In a 10 t bench press, this part guides a 45 mm piston, 23 mm long, through 150 mm of travel under oil at up to 650 bar. A rod guide screws into its lower end and a closed base into its upper end, both with M52x1.5 threads that end 17 mm in; their 45 mm noses reach 28 and 34 mm in and stop the piston, and the base's O-ring, 46 mm outside, sits in a groove that starts 25 mm in. Two M64x2 round nuts hold it in the head, 5 to 30 mm and 60 to 85 mm above its lower end, with a plate between them that has a 65 mm hole. With the piston driven onto the guide, 103 kN pulls the two ends apart; 2,000 are made a year.

Cold-drawn 42CrMo4 tube, bought ready to hone, already has nearly the right bore. Each end is turned and threaded true to it, and the bore is honed straight through, which is possible because both ends are open.

The length is the sum of what lies inside: 28 + 23 + 150 + 34 = 235 mm. The M64x2 thread runs 90 mm up from the lower end, past the upper nut, and passes the plate's 65 mm hole. Above it the tube is 65 mm.

Both mouths are alike: 17 mm of thread, a 4 mm relief, then a 3 mm cone from 47 to 45 mm. The cone squeezes the 46 mm O-ring in gently and ends 24 mm deep, just before the ring's place.

Under the outside thread about 61.5 mm is left, so the hoop stress at the bore is 65 MPa x 3.3 = 215 MPa. The weakest section in tension is the lower relief, 52.5 mm wide: 103,000 N / 806 mm² = 128 MPa. The steel yields at 650 MPa.

CAD program (CadQuery, mm):

```python
"""Cylinder."""

import cadquery as cq

M52_FINE = (52, 1.5)
M64_FINE = (64, 2)
CYLINDER_D = 65
CYLINDER_L = 235
CYLINDER_THREAD_L = 90
BORE = 45
SCREW_IN = 17
RELIEF = 4
LEAD_IN = 3


def turned(*points):
    """A solid of revolution about z from (diameter, z) points."""
    outline = [(0, points[0][1]), *[(d / 2, z) for d, z in points], (0, points[-1][1])]
    return cq.Workplane("XZ").polyline(outline).close().revolve(360, (0, 0), (0, 1))


outer, inner, shoulder = M64_FINE[0], M52_FINE[0], CYLINDER_THREAD_L + RELIEF
step = SCREW_IN + RELIEF
mouth = turned((inner, 0), (inner, SCREW_IN), (inner + 0.5, SCREW_IN), (inner + 0.5, step), (BORE + 2, step), (BORE, step + LEAD_IN))
cylinder = (
    turned((outer - 3, 0), (outer, 1.5), (outer, shoulder), (CYLINDER_D, shoulder + 1), (CYLINDER_D, CYLINDER_L))
    .faces(">Z")
    .workplane()
    .hole(BORE)
    # thread, relief and the seal's lead-in
    .cut(mouth)
    .cut(mouth.rotate((0, 0, 0), (1, 0, 0), 180).translate((0, 0, CYLINDER_L)))
)

result = cylinder
```
